Three 12 V batteries stand in a row on the floor of a slope mower. This part keeps the row from sliding sideways; one stands at each side.

- Datum: the row's centre line is x = 0, its front y = 0, the floor's top z = 0.
- Each battery is 181 mm wide in x, 77 mm long in y, 167 mm high and weighs 6 kg. The row ends at y = 231.
- Two more batteries stand behind it from y = 231 and reach outward from x = 50.
- A drain hole in the floor starts at x = 160, near y = 192, and must stay open.
- Other parts hold the row down and lengthwise.
- Side load: 18 kg in a 3 g jolt, 530 N.
- The floor is 4 mm mild steel. Expect water and traces of acid.
- 600 a year.

The row needs a low fence that touches all three batteries. A 25 × 25 × 3 mm angle in S235 does this as bought, so the only work is a saw cut at 200 mm, and it can be welded to the mild steel floor.

Set from y = 22 to 222, it overlaps the three batteries by 55, 77 and 68 mm and ends 9 mm short of the pair behind. Its upright leg stands at x = 91, which leaves 0.5 mm for a battery to drop in. The flat leg points outward and ends at x = 116, well short of the drain hole.

If the whole 530 N acts at the top edge, the upright leg bends with 530 × 22 / (200 × 3² / 6) = 39 MPa at its root. A powder coat keeps off water and acid.

The part in build123d (millimetres):

```python
"""Battery rail, drawn along z. The origin is its heel's rear end, at x = 91, y = 222, z = 0 in the brief; here x points outward, y up and z to the row's front."""

from build123d import *

RAIL = 25
RAIL_WALL = 3
RAIL_L = 200


def outline(plane, points):
    """A polygon; a third number rounds its corner."""
    with BuildSketch(plane) as sketch:
        Polygon(*[p[:2] for p in points], align=None)
        for u, v, r in (p for p in points if len(p) > 2):
            fillet(sketch.vertices().sort_by_distance((u, v, 0))[0], r)
    return sketch.sketch


def pad(plane, points, height, mode=Mode.ADD):
    """Extrudes a polygon along its plane's normal."""
    extrude(outline(plane, points), amount=height, dir=plane.z_dir, mode=mode)


def angle_bar(leg, wall, length):
    pad(Plane.XY, [(0, 0), (leg, 0), (leg, wall), (wall, wall), (wall, leg), (0, leg)], length)


with BuildPart() as rail:
    angle_bar(RAIL, RAIL_WALL, RAIL_L)

result = rail.part
```
